- Holds a magnet ring on the end of a robot joint's output tube, so that a chip on the board behind can read the joint's angle.
- Needed: 10,500 a year.
- Datum: the tube's end face. The tube is steel, 8.94 mm outside and 7.3 inside; wires pass through it and must not meet an edge that stands inward.
- Magnet ring: 10.6 bore, 15.5 outside, 3 long. Its rear face belongs 0.5 mm behind the datum; the board lies 1.1 behind.
- Round it turns the motor's encoder carrier, at up to 3,000 rpm: a recess 16.4 mm across, with its floor 3.4 ahead of the datum.
- Load: only the ring's 2.3 g. The field must not be drawn off by the carrier.

The carrier must be non-magnetic and thin: only 0.8 mm lies between tube and ring. Turned 7075-T6 does both, and one chucking keeps the two diameters concentric.

The 9 mm bore slides 3 mm over the tube and is bonded there. A 0.5 mm lip at its rear end stops on the tube's end face, which sets the ring's distance from the board without a gauge. The lip's bore is 7.5 mm, wider than the tube's own, so it can't catch the wires.

The ring is bonded on a 10.54 mm spigot, against a 14.5 mm flange 0.5 thick. The flange stays inside the ring's outline and ends 0.4 mm short of the motor carrier's floor, so the two turn past each other freely.

The part in CadQuery (millimetres):

```python
"""Output encoder hub. The datum, the tube's end face, lies at z = -7.5; +z points ahead, away from the board."""

import cadquery as cq

BOND = 0.06
TUBE_OD = 9
TUBE_ID = 7.3
HUB_SLEEVE = 3.3
HUB_DISC = 0.8
OUTPUT_RING = (10.6, 15.5, 3)
HUB_FLOOR = -HUB_SLEEVE - HUB_DISC
OUTPUT_HUB = HUB_FLOOR - 0.4
RING_SEAT = OUTPUT_HUB - 0.5
RING_FACE = RING_SEAT - OUTPUT_RING[2]
TUBE_END = RING_FACE + 0.5


def is_outer_corner(edge):
    """True for all round edges but the two inner corners, at the ring's seat and the tube's end."""
    z = edge.Center().z
    at_end = z > RING_SEAT + 0.1 or z < TUBE_END - 0.1
    return at_end or not TUBE_OD / 2 - 0.01 < edge.radius() < OUTPUT_RING[0] / 2


def make_output_encoder_hub():
    rim = (OUTPUT_RING[1] - 1) / 2
    spigot = (OUTPUT_RING[0] - BOND) / 2
    bore = TUBE_OD / 2
    lip = (TUBE_ID + 0.2) / 2
    return (
        cq.Workplane("XZ")
        .polyline([
            (bore, OUTPUT_HUB),
            (bore, TUBE_END),
            (lip, TUBE_END),
            (lip, RING_FACE),
            (spigot, RING_FACE),
            (spigot, RING_SEAT),
            (rim, RING_SEAT),
            (rim, OUTPUT_HUB),
        ])
        .close()
        .revolve(360, (0, 0, 0), (0, 1, 0))
        .edges("%CIRCLE")
        .filter(is_outer_corner)
        .chamfer(0.2)
    )


result = make_output_encoder_hub()
```
